The plastic door of an outdoor electrical box turns on two of these pins, so we need 40,000 a year. The upper one is pushed in from above and the lower one from below, and neither may work its way out. The door swings more than 180 degrees, in rain and at -20 to 45 °C.

Take the outer end face of the hinge as zero and measure along the axis. A door knuckle runs from 0 to 14.7 mm, the body's lug from 15 to 35 mm, and the second door knuckle starts at 35.3 mm. The knuckles are bored 4.45 mm and the lug 4.7 mm. The bore is blind and ends at 47 mm. The knuckles are 10.4 mm across outside.

While the latches squeeze the door's seal, each hinge can see up to 220 N across the pin, from the lug against the two knuckles.

At 4.5 mm the shank is 0.05 mm larger than the knuckles' bores and 0.2 mm smaller than the lug's. It is meant to stay fixed in the door and turn in the body. But a moulded bore can vary by 0.05 mm, and the plastic relaxes in the heat, so a smooth shank can come loose and the lower pin can drop out. The first 10 mm under the head therefore have a rolled diamond knurl, 4.7 mm across its crests. That bites about 0.12 mm per side into the outer knuckle, still 0.1 mm if the bore is 0.05 mm too wide, and ends 5 mm before the lug. The program draws the knurl as a plain band over its crests.

The shank is 46 mm long. That puts 10.7 mm of it in the far knuckle and leaves 1 mm before the bottom of the bore, so the head always seats.

Between the middles of its two supports the pin spans 33.3 mm, with the load spread over 20 mm. The moment is 220 / 8 x (2 x 33.3 - 20) = 1,280 N mm, which gives 143 N/mm². Stainless 304 yields at about 205 N/mm² and doesn't rust in the wet.

The head is 6.8 mm across and 1.4 mm high, with a rounded edge. It needs only about 3 mm of wire, so one heading blow forms it. Turning would cut away over half of a 6.8 mm bar. A 0.4 mm chamfer leads the tip in.

The part in CadQuery (millimetres):

```python
"""Hinge pin. z = 0 is the hinge's outer end face, under the head; the shank runs into the hinge towards -z."""

import cadquery as cq

PIN_D = 4.5
PIN_L = 46
PIN_POINT = 0.4
PIN_KNURL, PIN_KNURL_D = 10, 4.7  # rolled diamond knurl, across its crests: it grips the outer knuckle
PIN_HEAD_D, PIN_HEAD_H, PIN_CROWN = 6.8, 1.4, 1

head = (
    cq.Workplane("XY")
    .circle(PIN_HEAD_D / 2)
    .extrude(PIN_HEAD_H)
    .faces(">Z")
    .edges()
    .fillet(PIN_CROWN)
)
shank = (
    cq.Workplane("XY")
    .circle(PIN_D / 2)
    .extrude(-PIN_L)
    .faces("<Z")
    .edges()
    .chamfer(PIN_POINT)
)

# The knurl is drawn as a plain band over its crests
knurl = cq.Workplane("XY").circle(PIN_KNURL_D / 2).extrude(-PIN_KNURL)

result = head.union(shank).union(knurl)
```
